The thumb grip for a spring-centred control stick on a remote, 400,000 a year at two per remote. Heights are from the stick's pivot along its stem.

The stem is 4.4 mm across where it ends in a shoulder at z 18.5. From there a 3 mm spigot goes on to z 21.7, with its tip tapered to 2.4. The knob sits on that shoulder and must not turn or pull off in use. Its top may reach z 26 at most, to keep the remote shallow in a bag, and it should be no more than 11 mm across so that both thumbs have room.

The load is a thumb's light push, mostly sideways, as the stick tilts 25° in any direction. Thumbs may be damp, so the grip must not rely on smooth plastic.

Grip comes from shape here, so I use hard ABS, which suits a stick in constant use, and give it edges.

The knob is 9.6 mm across over 18 rounded ribs that run along its side. The ribs lie along the pull, so they need no slides. The top is hollowed into a cup, 6 mm wide and 2.2 deep. Its rim holds a thumb that pushes sideways, and the hollow takes away a thick core that would sink. The top stands at z 25.

Below the cup a 1 mm web closes a blind bore, 3.1 mm across and 3.3 deep. It slides over the spigot with 0.05 mm a side for cement and bottoms on the shoulder, not on the tip. The underside starts at 5.2 mm, a little wider than the stem, and flares over 1.4 mm to 9 mm, the body's width without the ribs. The mould parts at the top of that flare, under the ribs.

The model, in build123d:

```python
"""Stick knob."""

from math import radians, tan
from build123d import *

STICK_Z = 1
KNOB_D = 9.6
KNOB_Z = (19.5, 26)


def sketch(points, at=Plane.XY):
    """A polygon; a third number rounds that corner."""
    with BuildSketch(at) as face:
        Polygon(*[p[:2] for p in points], align=None)
        for x, y, radius in (p for p in points if len(p) > 2):
            fillet(face.vertices().sort_by_distance((x, y, 0))[0], radius)
    return face.sketch


def post(place, d, z0, z1, draft=0.0, at=Plane.XY, mode=Mode.ADD):
    """A round boss or hole, d across at z0, narrowing by the draft angle toward z1."""
    if draft:
        return turned([(0, z0), (d / 2, z0), (d / 2 - abs(z1 - z0) * tan(radians(draft)), z1), (0, z1)], place, mode, at)
    with BuildSketch(at.offset(z0)) as face:
        with Locations(place):
            Circle(d / 2)
    return extrude(face.sketch, z1 - z0, dir=at.z_dir, mode=mode)


def turned(profile, place=(0, 0), mode=Mode.ADD, at=Plane.XY):
    """A profile of (radius, height) revolved about the plane's normal through a place."""
    centre = at.from_local_coords(place)
    return revolve(sketch(profile, Plane(centre, at.x_dir, -at.y_dir)), Axis(centre, at.z_dir), mode=mode)


low, top = (z - STICK_Z for z in KNOB_Z)
r = KNOB_D / 2
with BuildPart() as knob:
    turned([(1.55, low), (2.6, low), (r - 0.3, low + 1.4), (r - 0.45, top, 0.4), (3, top), (2.8, top - 2.2), (0, top - 2.2), (0, top - 3.2), (1.55, top - 3.2)])
    with BuildPart(mode=Mode.PRIVATE) as rib:
        post((r - 0.55, 0), 1.1, low + 1.4, top - 0.4, 1)
    with PolarLocations(0, 18):
        add(rib.part)

result = knob.part
```
